Dirt enters the robot through a slot in its floor and must not fall out again when the pump stops. Design the hinged cover for that slot. Datum is the hinge axis, along x. The slot's flat seat lies 1.5 mm below it. The opening is 120 mm long and runs from 2.2 to 17.2 mm in front of the axis; the wall round it reaches to 20 mm, but over the middle 44 mm a wheel well rises above the seat from 19.2 mm on. Two cradles, open upward, hold the hinge at x = ±67; each is 2.6 mm wide with a 3.15 mm seat and a 2.4 mm throat. An upright wall stands 2 mm behind the axis. The flow must lift the cover to 70° and no further, and it must close unaided under water. When the robot is lifted out full, about 5 N presses down on it. 60,000 a year, two per robot.

There is no spring, so the cover has to sink. Acetal is dense enough, and it also makes good snap pivots. The plate is 1.5 mm thick, so its underside lies on the seat when its top is level with the axis. It reaches 18.5 mm forward and so laps the slot's far edge by about 1 mm, and swings about 0.6 mm clear of the wheel well. It is 130.8 mm wide, with 0.3 mm to each cradle.

The 3 mm pivots are moulded on and snap through the 2.4 mm throats. Two upright tabs, 12 mm in front of the axis and 6.5 mm high, meet the wall behind the hinge at 70°. Stopped short of upright, the cover always falls shut. The 5 N is carried across a span of only 15 mm, so the plate needs no ribs. The tool parts through the pivots.

The model, in build123d:

```python
"""Inlet cover. Its origin is on the pivots, and the plate lies toward -y."""

import math
from build123d import *

def tan(degrees):
    return math.tan(math.radians(degrees))


def both(x, y):
    return [(x, y), (-x, y)]


DRAFT = 1
FLOOR_Z = 12
OPENING = (131.6, 136.6)
INLET = (120, 15.4)
INLET_Y = 82
COVER_PIVOT, COVER_Y, COVER_OPEN, COVER_LAP, COVER_CRADLE, COVER_CRADLE_X = 3, 72.3, 70, 1.1, (2.6, 5.4), 67


def outline(corners, inset, z):
    """The edges at height z round corners (x, y, radius), which run anticlockwise; moved inward by inset."""
    points = [Vector(x, y, z) for x, y, _ in corners]
    marks = []
    for k, point in enumerate(points):
        back, ahead = (points[k - 1] - point).normalized(), (points[(k + 1) % len(points)] - point).normalized()
        half, middle = math.radians(back.get_angle(ahead)) / 2, (back + ahead).normalized()
        convex = 1 if ahead.cross(back).Z > 0 else -1
        tip = point + middle * (convex * inset / math.sin(half))
        radius = max(corners[k][2] - convex * inset, 0.3) if corners[k][2] else 0
        run = radius / math.tan(half)
        marks.append((tip + back * run, tip + middle * (radius / math.sin(half) - radius), tip + ahead * run, radius))
    edges = []
    for k, (start, mid, end, radius) in enumerate(marks):
        edges.append(Edge.make_line(marks[k - 1][2], start))
        if radius:
            edges.append(Edge.make_three_point_arc(start, mid, end))
    return edges


def ruled(outlines):
    """A straight loft through outlines, with true planes and cones for its sides."""
    faces = [Face(Wire(outlines[0])), Face(Wire(outlines[-1]))]
    for lower, upper in zip(outlines, outlines[1:]):
        for a, b in zip(lower, upper):
            if a.geom_type == GeomType.LINE and (a % 0 - b % 0).length < 1e-9:
                faces.append(Face(Wire.make_polygon([a @ 0, a @ 1, b @ 1, b @ 0])))
            elif a.geom_type == GeomType.CIRCLE and at_level(a.arc_center - b.arc_center, 0).length < 1e-7:
                axis = Axis(a.arc_center, (a @ 0 - a.arc_center).cross(a % 0))
                faces.append(Face.revolve(Edge.make_line(a @ 0, b @ 0), math.degrees(a.length / a.radius), axis))
            else:
                faces.append(Face.make_surface_from_curves(a, b))
    return Solid(Shell(faces))


def at_level(point, z):
    return Vector(point.X, point.Y, z)


def rectangle(width, length, radius=0):
    return [(sx * width / 2, sy * length / 2, radius) for sx, sy in ((1, -1), (1, 1), (-1, 1), (-1, -1))]


class Tier(BasePartObject):
    """An outline carried through levels (z, inset), straight from each to the next."""

    def __init__(self, corners, *levels, mode=Mode.ADD):
        super().__init__(ruled([outline(corners, inset, z) for z, inset in levels]), mode=mode)


class Block(Tier):
    """A rib, pad or pocket from z0 to z1: width by length at z0, and narrower toward z1 by its draft."""

    def __init__(self, width, length, z0, z1, radius=0, draft=DRAFT, mode=Mode.ADD):
        super().__init__(rectangle(width, length, radius), (z0, 0), (z1, abs(z1 - z0) * tan(draft)), mode=mode)


class Rod(BasePartObject):
    """A pin or hole along x, centred on its place."""

    def __init__(self, d, length, mode=Mode.ADD):
        super().__init__(Solid.make_cylinder(d / 2, length, Plane.YZ.offset(-length / 2)), mode=mode)


reach, tab_y = INLET_Y + INLET[1] / 2 + COVER_LAP - COVER_Y, 12
width = 2 * COVER_CRADLE_X - COVER_CRADLE[0] - 0.6
gap = COVER_Y - (OPENING[1] / 2 + 2.6 - (48 - FLOOR_Z) * tan(DRAFT))
tab = (tab_y * math.cos(math.radians(COVER_OPEN)) + gap) / math.sin(math.radians(COVER_OPEN))
with BuildPart() as cover:
    with Locations((0, -reach / 2)):
        Block(width, reach, -COVER_PIVOT / 2, 0, draft=0)
    Rod(COVER_PIVOT, 2 * COVER_CRADLE_X + COVER_CRADLE[0])
    with Locations(*both(30, -tab_y - 0.6)):
        Block(16, 1.2, tab, 0, draft=-DRAFT)

result = cover.part
```
